The roof of a wafer dryer's lift-off shroud ties two side panels and a bulkhead together and covers the top edge of a fixed back panel, from which it must lift freely. All four are upright 12 mm polypropylene sheets whose top edges can be cut to suit: the side panels' outer faces are 527 mm apart, and, counted from the plinth's front, the bulkhead stands at 122 to 134 mm and the back panel at 848 to 860 mm. A removable fascia ends in front of the roof, its rear face at 115.4 mm and its top 722 mm above the bench, level with the roof, while the controller below reaches up to 705.5 mm; 200 roofs are needed a year.

Side panels and bulkhead are PP, and hot-gas welding joins PP only to itself, so the roof is PP too. It is routed from the same 12 mm sheet, 527 mm wide and 744 mm long, and its underside lies at 722 − 12 = 710 mm, 4.5 mm clear of the controller.

Rebates 3 mm deep in the underside take the upright sheets. They set the side panels and bulkhead in place before welding, and 9 mm of roof remains above them. The rebate along the rear edge is open behind and isn't welded: it drops over the back panel's top edge and lifts off again with the shroud.

The roof starts at 115.6 mm, 0.2 mm behind the fascia, so that the fascia can come off by itself. The upper edges at the sides and rear have a 2 mm chamfer; the front one stays square where it meets the fascia.

The model, in build123d:

```python
"""Top panel. y counts from the plinth's front, z from the roof's underside, 710 mm above the bench."""

from math import cos, radians, tan
from build123d import *

UP = (0, 0, 1)
SIDES = (-1, 1)
RUN_OUT = 6


def across(width, y0, y1):
    return -width / 2 - RUN_OUT, width / 2 + RUN_OUT, y0, y1


def at_ends(width, t, y0, y1):
    return [(*sorted((s * (width / 2 - t), s * (width / 2 + RUN_OUT))), y0 - RUN_OUT, y1 + RUN_OUT) for s in SIDES]


WIDTH = 527
DEPTH = 860
TILT = 10
AXIS_Y = 54
AXIS_Z = 376
COS = cos(radians(TILT))
TAN = tan(radians(TILT))


def lean_y(z, d):
    """y, at height z, of a plane that lies d behind the face of the dryer's door and leans back with it by TILT."""
    return AXIS_Y + d / COS + (z - AXIS_Z) * TAN


SHEET = 12
EDGE = 2
BACK_Y = DEPTH - SHEET
CREASE_Z = 598.5
PANEL_D = 10
PANEL_BACK_D = PANEL_D + SHEET
SHROUD_Y = lean_y(CREASE_Z, PANEL_BACK_D)
HOUSED = 3
DADO_R = 5
BULKHEAD_Y = 122
BACK_REBATE = (BACK_Y, DEPTH + RUN_OUT)
TOP_DADOS = [across(WIDTH, *BACK_REBATE), across(WIDTH, BULKHEAD_Y, BULKHEAD_Y + SHEET), *at_ends(WIDTH, SHEET, SHROUD_Y, DEPTH)]


def block(w, h, z0, z1, places=((0, 0),), radius=0, mode=Mode.ADD):
    with BuildSketch(Plane.XY.offset(z0)) as s:
        with Locations(*places):
            RectangleRounded(w, h, radius) if radius else Rectangle(w, h)
    extrude(s.sketch, z1 - z0, dir=UP, mode=mode)


def slab(x0, x1, y0, y1, z0, z1, radius=0, mode=Mode.ADD):
    block(x1 - x0, y1 - y0, *sorted((z0, z1)), [((x0 + x1) / 2, (y0 + y1) / 2)], radius, mode)


def dados(boxes, z0, z1, radius=DADO_R):
    for box in boxes:
        slab(*box, z0, z1, radius, Mode.SUBTRACT)


def top_face(part):
    return part.faces().filter_by(Axis.Z).sort_by(Axis.Z)[-1]


with BuildPart() as p:
    slab(-WIDTH / 2, WIDTH / 2, SHROUD_Y, DEPTH, 0, SHEET)
    chamfer(top_face(p).edges().sort_by(Axis.Y)[1:], EDGE)
    dados(TOP_DADOS, 0, HOUSED)

result = p.part
```
